This part carries the gearmotor of a bench pump and ties it to the floor and front wall. All positions are from the drive axis, seen from the front.

- Gearmotor behind it: flange 60 mm square, M5 screws on a 70 mm circle at 45°. It weighs 2.5 kg, with its centre about 100 mm back, and gives up to 6.1 N·m.
- Coupling housing in front: its 55 mm spigot passes through to the gearbox's boss, which centres it. The motor screws end in its flange.
- Front wall: 30 mm ahead of the front face. Four spacers with M6 screws stand 55 mm left and right, above and below.
- Floor: 81.5 mm below the axis, with 6.6 mm holes 45 mm left and right, 33 mm behind the front face. M5 screws come from below.
- Supply tray: lies on the front face, with M4 screws 56 mm right, 38 mm above and below.
- Dry inside the case; 200 a year.

An L from 6 mm sheet answers all the faces with one bend. It is laser-cut, folded, then drilled and tapped. Inside a dry case, zinc-plated S235 is enough and costs less than stainless.

- **Strength:** the motor's weight bends the upright with 25 N × 100 mm = 2.5 N·m. At the bore, (132 − 55.5) × 6² / 6 = 459 mm³ remains, so the stress is about 5 MPa. The thickness serves the threads and stiffness.
- **Foot:** 45 mm deep, turned back under the gearbox. Its two M5 threads are 6 mm long, and the floor's wide holes let the bracket settle before they are tightened.
- **Bore:** 55.5 mm, 0.5 mm larger than the spigot. The gearbox's boss centres the housing, so the bracket must not.
- **Width:** 132 mm takes the spacers at ±55 mm with 11 mm from hole centre to edge, and also the tray's screws.
- **Bend:** 6 mm inside radius, equal to the thickness.

The model, in FreeCAD:

```python
"""Motor bracket, seen from the front: x to the right, y to the rear, z up from the bench.

The drive axis is at x = HEAD_X, z = AXIS_Z, and the front face at y = BRACKET_Y.
"""

import math
import FreeCAD as App
import Part
from FreeCAD import Vector

FOOT_H = 18
SHEET = 1.5
FRONT_Y = 3
FLOOR_Z = FOOT_H + SHEET
EAR_Z = (55, 147)
EAR_SCREWS = [(28, z) for z in (EAR_Z[0] + 8, EAR_Z[1] - 8)]
HEAD_X, AXIS_Z = -28, 101
POST_L = 30
BRACKET_T = 6
POSTS = [(x, y) for x in (-55, 55) for y in (-55, 55)]
MOTOR_PCD = 70
MOTOR_HOLES = [(x * MOTOR_PCD / math.sqrt(8), y * MOTOR_PCD / math.sqrt(8)) for x in (-1, 1) for y in (-1, 1)]
BRACKET_W = 132
BRACKET_FOOT = 45
REGISTER_D = 55
GUARD_HOLE = REGISTER_D + 0.5
BRACKET_Y = FRONT_Y + SHEET + POST_L
BRACKET_SCREWS = [(HEAD_X + x, BRACKET_Y + 33) for x in (-45, 45)]


def angle_section(leg_y, leg_z, t, radius):
    """Sheet bent square, its outer corner at the origin."""
    c = radius + t  # centre of the bend
    outer = c - c * math.sqrt(0.5)
    inner = c - radius * math.sqrt(0.5)
    edges = [
        Part.LineSegment(Vector(0, c, 0), Vector(0, leg_y, 0)),
        Part.LineSegment(Vector(0, leg_y, 0), Vector(0, leg_y, t)),
        Part.LineSegment(Vector(0, leg_y, t), Vector(0, c, t)),
        Part.Arc(Vector(0, c, t), Vector(0, inner, inner), Vector(0, t, c)),
        Part.LineSegment(Vector(0, t, c), Vector(0, t, leg_z)),
        Part.LineSegment(Vector(0, t, leg_z), Vector(0, 0, leg_z)),
        Part.LineSegment(Vector(0, 0, leg_z), Vector(0, 0, c)),
        Part.Arc(Vector(0, 0, c), Vector(0, outer, outer), Vector(0, c, 0)),
    ]
    return Part.Face(Part.Wire([e.toShape() for e in edges]))


section = angle_section(BRACKET_FOOT, AXIS_Z + BRACKET_W / 2 - FLOOR_Z, BRACKET_T, BRACKET_T)
section.translate(Vector(HEAD_X - BRACKET_W / 2, BRACKET_Y, FLOOR_Z))
bracket = section.extrude(Vector(BRACKET_W, 0, 0))

holes = []
for d, places in ((GUARD_HOLE, [(0, 0)]), (5.5, MOTOR_HOLES), (6.6, POSTS)):
    for x, z in places:
        holes.append(Part.makeCylinder(d / 2, BRACKET_T, Vector(HEAD_X + x, BRACKET_Y, AXIS_Z + z), Vector(0, 1, 0)))
for x, y in BRACKET_SCREWS:
    holes.append(Part.makeCylinder(5 / 2, BRACKET_T, Vector(x, y, FLOOR_Z)))
for x, z in EAR_SCREWS:
    holes.append(Part.makeCylinder(4.5 / 2, BRACKET_T, Vector(x, BRACKET_Y, z), Vector(0, 1, 0)))

result = bracket.cut(holes)
Part.show(result)
```
